- Swinging lever of a three-jaw air gripper; opens 5° outward.
- Datum: pivot centre; x outward from the gripper's axis, z forward.
- Pivot: fixed 4.767 mm dowel across a 9.54 mm slot, whose floor is at x −5.06.
- Finger seats: inner face at x −2.38, 6.35 mm thick, from z 19.05 to the tip at 38.1. Width 9.50 to 9.51 mm. M4 threads 4.75 and 14.27 mm from the tip.
- Link: 4.0 mm thick, eye radius 3.9 mm, on a 4.767 × 9.52 mm dowel at z −14. It comes from inward and rearward, 7° to 37° off square to the jaw.
- Behind z −11.07 a housing wall stands at x 5.44.
- Loads: at the tail, 570 N outward in closing and 650 N inward in opening against a held finger; 180 N at the finger, at z 51.4.
- Greased, open to dust. 1,200 a year.

The jaw slides on its sides and turns on its dowel without a bush, so it is O1 tool steel. It is milled and tapped soft, hardened to 56 HRC, then ground to 9.505 mm wide and in both bores. The pivot runs with 0.02 mm of play; the tail bore grips its dowel by 0.015 mm.

The root is 9.52 mm thick, for steel round the pivot, and steps down to the seats. The weakest bent section is at the lower M4 hole: 180 × 27.6 / (5.5 × 6.35² / 6) = 134 MPa, even if the finger adds no stiffness.

At its outer face, x 5.56, the root would hit the housing wall behind it. A heel therefore cuts it back at z −10.3 to a round nose of 3.97 mm radius. The fork is 4.25 mm wide and its floor slopes 25°, forward towards the gripper's axis. The link slopes the other way and stays clear of it, and more steel is left on the outer side.

CAD program (CadQuery, mm):

```python
"""Jaw."""

import math
import cadquery as cq

M4 = (4, 0.7)
EDGE = 0.3  # edge breaks and lead-ins
TIP_Z, JAW_REACH = 65.07, 38.1
PIVOT_R = 18.26
JAW_W, JAW_T = 9.505, 9.52
SEAT_R, SEAT_T, SEAT_L = 15.88, 6.35, 19.05  # closed inner seat from the axis; thickness and length over the seats
SEAT_IN = SEAT_R - PIVOT_R
SEAT_OUT = SEAT_IN + SEAT_T
JAW_IN = SEAT_IN - (JAW_T - SEAT_T) / 2
JAW_OUT = JAW_IN + JAW_T
SHOULDER = JAW_REACH - SEAT_L
TIP_CHAMFER, SHOULDER_FILLET = 0.4, 0.3
RUN_OUT = 2.5  # the chamfers along the inner seat end so far before its shoulder, which their cutter must clear
FINGER_HOLES = (4.75, 14.27)  # from the tip
HEEL = 10.3
NOSE_R, HEEL_FILLET = -JAW_IN, 2.1
FORK_W, FORK_CLEAR, FORK_SLOPE, FORK_FILLET, FORK_LEAD = 4.25, 4.15, 25, 0.5, 0.6
PIN_D = 4.767
PRESS_STEEL = -0.015
RUN = 0.02
TAIL_L = 14.0


def through(d, length):
    """The room of a through hole from z = 0 down, chamfered at its upper and lower mouth."""
    points = [(0, 0), (d / 2 + EDGE, 0), (d / 2, -EDGE), (d / 2, EDGE - length), (d / 2 + EDGE, -length), (0, -length)]
    return cq.Workplane("XZ").polyline(points).close().revolve(360, (0, 0), (0, 1))


def vee(width, length):
    """The room that a 90 degree cutter leaves below z = 0: so wide at the top, from the origin along +x."""
    return cq.Workplane("YZ").polyline([(-width / 2, 0), (0, -width / 2), (width / 2, 0)]).close().extrude(length)


def in_fork(tool):
    """The tool turned to the fork's slope and moved to the tail pin."""
    return tool.rotate((0, 0, 0), (0, 1, 0), FORK_SLOPE).translate((0, 0, -TAIL_L))


# the heel's fillet runs out at the jaw's outer side
heel_z = -HEEL - HEEL_FILLET + math.sqrt(HEEL_FILLET**2 - (NOSE_R + HEEL_FILLET - JAW_OUT) ** 2)
jaw = (
    cq.Workplane("XZ")
    .moveTo(JAW_OUT, JAW_REACH)
    .lineTo(JAW_IN, JAW_REACH)
    .lineTo(JAW_IN, -TAIL_L)
    .threePointArc((0, -TAIL_L - NOSE_R), (NOSE_R, -TAIL_L))
    .lineTo(NOSE_R, -HEEL - HEEL_FILLET)
    .tangentArcPoint((JAW_OUT, heel_z), relative=False)
    .close()
    .extrude(JAW_W / 2, both=True)
)

# finger seats inside and outside, each ending in a narrow shoulder at the jaw's root
seat = (
    cq.Workplane("XY")
    .box(JAW_T, 2 * JAW_W, JAW_REACH, centered=(True, True, False))
    .edges("|Y")
    .fillet(SHOULDER_FILLET)
)
for x in (SEAT_IN - JAW_T / 2, SEAT_OUT + JAW_T / 2):
    jaw = jaw.cut(seat.translate((x, 0, SHOULDER)))
jaw = jaw.faces(">Z").edges().chamfer(TIP_CHAMFER)

# the long inner edges are chamfered like the tip
edge_cut = vee(2 * TIP_CHAMFER, TIP_Z).rotate((0, 0, 0), (0, 1, 0), -90)
for x, z in ((JAW_IN, -TAIL_L - NOSE_R), (SEAT_IN, SHOULDER + RUN_OUT)):
    for y in (JAW_W / 2, -JAW_W / 2):
        jaw = jaw.cut(edge_cut.translate((x, y, z)))

finger_hole = through(M4[0], SEAT_T).rotate((0, 0, 0), (0, 1, 0), 90)
for drop in FINGER_HOLES:
    jaw = jaw.cut(finger_hole.translate((SEAT_OUT, 0, JAW_REACH - drop)))

# fork for the link, open inward, outward and rearward, with a lead-in at the end of the tail
slot = (
    cq.Workplane("XY")
    .box(2 * TAIL_L, FORK_W, TAIL_L)
    .edges("|X")
    .fillet(FORK_FILLET)
    .translate((0, 0, FORK_CLEAR - TAIL_L / 2))
)
lead = (
    vee(FORK_W + 2 * FORK_LEAD, 2 * NOSE_R)
    .rotate((0, 0, 0), (1, 0, 0), 180)
    .translate((-NOSE_R, 0, -NOSE_R))
)
jaw = jaw.cut(in_fork(slot)).cut(in_fork(lead))

for z, d in ((0, PIN_D + RUN), (-TAIL_L, PIN_D + PRESS_STEEL)):
    jaw = jaw.cut(through(d, JAW_W).rotate((0, 0, 0), (1, 0, 0), -90).translate((0, JAW_W / 2, z)))

result = jaw
```
